Each axle of our toy chassis can slide sideways in its bearings until something stops it. Design that stop. Six go in a kit, so we need 120,000 a year.

The axle is 2 mm steel wire, 2.05 mm where it is knurled, and turns in a 2.2 mm hole. Measure outward from the bearing's outer face. On two axles the wheel's hub begins at 4 mm, and on the third at 8 mm. The stop turns with the axle and should leave about 0.4 mm of play at the bearing. On the third axle the rail's lower edge passes 5.5 mm from the axle's centre, and a 2 mm rod, parallel to the axle and 5.4 mm from it between centres, stands 3 mm out of the bearing's face.

Side loads are slight, only those of a toy that bumps a skirting board. A child must push the part on with the fingers, about 20 N, either end first, and it must stay where it is left.

A set screw would need a tool and a metal body, so the part grips by itself. It is a plain ring moulded in HDPE, soft enough to yield under finger pressure and slippery against the bearing.

The bore clears the axle at 2.2 mm. Three ribs, each 0.5 mm wide, reach in to a 1.9 mm circle and are crushed as the wire passes. A full bore of 1.9 mm would grip all round and push much harder. The 20 N is an estimate to be tested on samples.

The ring is 3.5 mm long. With 0.4 mm of play it still fits the 4 mm gap, so one part serves all the axles. At 5.5 mm across it covers the bearing hole well and stays 2.7 mm clear of the rail and 1.6 mm clear of the rod. Both ends of the bore are chamfered, so it starts on the wire either way round.

CAD program (build123d, mm):

```python
"""Collar. z runs outward from its inner end, which sits 0.4 mm off the bearing's outer face."""

import math
from build123d import *

DRAFT = 1  # degrees, on moulded walls
SEAT = (Align.CENTER, Align.CENTER, Align.MIN)
ROD_D = 2
ROD_CHAMFER = 0.3
RUN_D, LEAD_IN = 2.2, 0.2  # the bore between the ribs, and lead_in's default depth; this bore's ends take ROD_CHAMFER instead
GRIP_D, GRIP_RIBS, GRIP_RIB_W = 1.9, 3, 0.5
COLLAR_D = 5.5
COLLAR_L = 3.5


def lead_in(diameter, depth=LEAD_IN):
    """The chamfer of a hole that runs from z = 0 along +z."""
    with BuildPart() as mouth:
        Cone(diameter / 2 + depth, diameter / 2, depth, align=SEAT)
    return mouth.part


def grip_bore(length):
    """A drafted bore from z = 0 that clears the axle, but for its crush ribs."""
    with BuildPart() as bore:
        Cone(RUN_D / 2 + lean(length) / 2, RUN_D / 2, length, align=SEAT)
        with PolarLocations(GRIP_D / 2, GRIP_RIBS):
            Box(ROD_D, GRIP_RIB_W, length, align=(Align.MIN, Align.CENTER, Align.MIN), mode=Mode.SUBTRACT)
    return bore.part


def lean(depth):
    """What a drafted wall gives over that depth."""
    return depth * math.tan(math.radians(DRAFT))


with BuildPart() as collar:
    with BuildSketch():
        Circle(COLLAR_D / 2)
    extrude(amount=COLLAR_L, taper=DRAFT)
    add(grip_bore(COLLAR_L), mode=Mode.SUBTRACT)
    with Locations(Pos(), Pos(0, 0, COLLAR_L) * Rot(180, 0, 0)):
        add(lead_in(GRIP_D, ROD_CHAMFER), mode=Mode.SUBTRACT)

result = collar.part
```
